- Ground runner of a spraying drone, one under each pair of legs.
- Datum: its middle. The axis lies 20 mm above the ground.
- Leg tees: at x = ±192, each 40 mm long with a 22.2 mm bore, fixed by one 3.5 mm tapping screw from below.
- Rubber feet: pushed 41 mm onto each end. They touch the ground 3 mm beyond the runner's ends.
- The drone stands on slopes up to 15° and must not tip forward or back; its centre of gravity is at most 592 mm up and 40 mm off the middle.
- Worst load: the full weight of 670 N on one foot.
- Mud, stubble, fertiliser.
- 500 a year.

On a 15° slope the weight acts 592 × tan 15° = 159 mm downhill, plus 40 mm of offset, so the feet must reach 199 mm at least. I go well beyond, to a 676 mm runner with ground contact at 341 mm, because a landing drone still has speed.

That length is paid for in bending. From the tee's edge to the foot is 129 mm, so 670 N gives 86 N·m. A 22 × 1.5 mm tube has a modulus of 464 mm³ and sees 186 MPa, under the yield of 6061-T6 at about 240 MPa. A landing on one foot at more than about 1.3 times the weight would bend it. I accept that, since the runner is a cheap piece to replace.

It is stock tube, sawn and anodised. The two 2.8 mm pilot holes are drilled from below, inside the tees, where the bending past the edge doesn't reach its full value.

CAD program (OpenSCAD, mm):

```openscad
// Skid.

$fn = 96;

eps = 0.01;

PILOT = 2.8;  // for 3.5 mm tapping screws
LEG_X = 192;
SKID_D = 22;
LEG_WALL = 1.5;
SKID_L = 676;
PILOT_DEPTH = 4;

module tube(d, wall, length) {
    rotate([90, 0, 90])
        linear_extrude(length, center = true)
            difference() {
                circle(d = d);
                circle(d = d - 2 * wall);
            }
}

difference() {
    tube(SKID_D, LEG_WALL, SKID_L);

    for (s = [1, -1])
        translate([s * LEG_X, 0, -SKID_D / 2 - eps])
            cylinder(d = PILOT, h = PILOT_DEPTH + eps);
}
```
